A single-acting cylinder with a 55 mm bore lifts a stacker's forks, and at its 140 bar relief pressure its rod pushes a pulley head upward with 33 kN over a stroke of 900 mm. At full stroke the piston meets the gland's lower end, and the head's underside then stands 958 mm above that point; the head has a round seat 4 mm deep and one central M12 screw, and the piston screws in from below with an M16 stud 26 mm long. The barrel is clamped 1,237 mm below the pulleys' axis and the top is free. The rod slides through a seal and a wiper in a dusty warehouse, the gland goes on over its lower end, and 150 are needed a year.

Buckling sets the diameter. As a free-topped column of 1,237 mm, a 50 mm rod holds π²EI / 4L² = 104 kN, three times the load, with something in hand for give in the barrel. A 40 mm rod would hold 43 kN, too close to 33.

The seal needs a smooth, hard surface that does not rust, so I use ground, hard-chromed shaft bar. It is sawn to 958 + 4 = 962 mm and its sliding surface is left as bought. The softer core takes the threads: M16 for the piston and M12 for the head, each 30 mm deep.

The lower end has a cone, 1.5 mm deep and 4 mm long. The gland's seals pass over this end, and a square edge would cut their lips.

The part in build123d (millimetres):

```python
"""Ram."""

import math
from build123d import *

Z = Vector(0, 0, 1)


def tan(degrees):
    return math.tan(math.radians(degrees))


PITCH = {3: 0.5, 4: 0.7, 5: 0.8, 6: 1, 8: 1.25, 10: 1.5, 12: 1.75, 16: 2}
DRILL_POINT = 118
RAM_D = 50
LEAD_IN = (1.5, 4)
SLEEVE_Z = (1290, 1340)
SLEEVE_SOCKET, FUNNEL_L = 6, 8  # a funnel in the sleeve leads the piston's seal past the barrel's end
BARREL_TOP = SLEEVE_Z[0] + SLEEVE_SOCKET
GLAND_FOOT = BARREL_TOP + FUNNEL_L
PISTON_STUD = (16, 26)
HEAD_Z = 2262
HEAD_SEAT = 4


def blind(d, places, along, depth, thread=False):
    """Drilled blind holes; under a thread the core hole goes three pitches deeper."""
    core, end = (round(d - PITCH[d], 1), depth + 3 * PITCH[d]) if thread else (d, depth)
    steps = [(d / 2, depth), (core / 2, depth)] if thread else []
    tool = Solid.revolve(Plane.XZ * outline([(0, 0), (d / 2, 0), *steps, (core / 2, end), (0, end + core / 2 / tan(DRILL_POINT / 2))]), 360, Axis.Z)
    add([Plane(at, z_dir=along) * tool for at in places], mode=Mode.SUBTRACT)


def outline(corners):
    """A face through corners (x, y) or (x, y, radius)."""
    face = Face(Wire.make_polygon([c[:2] for c in corners]))
    for c in corners:
        if len(c) > 2 and c[2]:
            face = face.fillet_2d(c[2], [face.vertices().sort_by_distance((*c[:2], 0))[0]])
    return face if face.normal_at().Z > 0 else -face


def turned(profile, mode=Mode.ADD, at=Plane.XY):
    """A body of revolution about z from (diameter, z) corners."""
    add(at * Solid.revolve(Plane.XZ * outline([(c[0] / 2, *c[1:]) for c in profile]), 360, Axis.Z), mode=mode)


def ram_profile():
    """The gland goes on over the cone at the lower end, before the piston."""
    (depth, cone), length = LEAD_IN, HEAD_Z + HEAD_SEAT - GLAND_FOOT
    return [(0, 0), (RAM_D - 2 * depth, 0), (RAM_D, cone), (RAM_D, length), (0, length)]


length = ram_profile()[-1][1]
with BuildPart() as ram:
    turned(ram_profile())
    blind(PISTON_STUD[0], [(0, 0, 0)], Z, PISTON_STUD[1] + 4, thread=True)
    blind(12, [(0, 0, length)], -Z, 30, thread=True)

result = ram.part
```
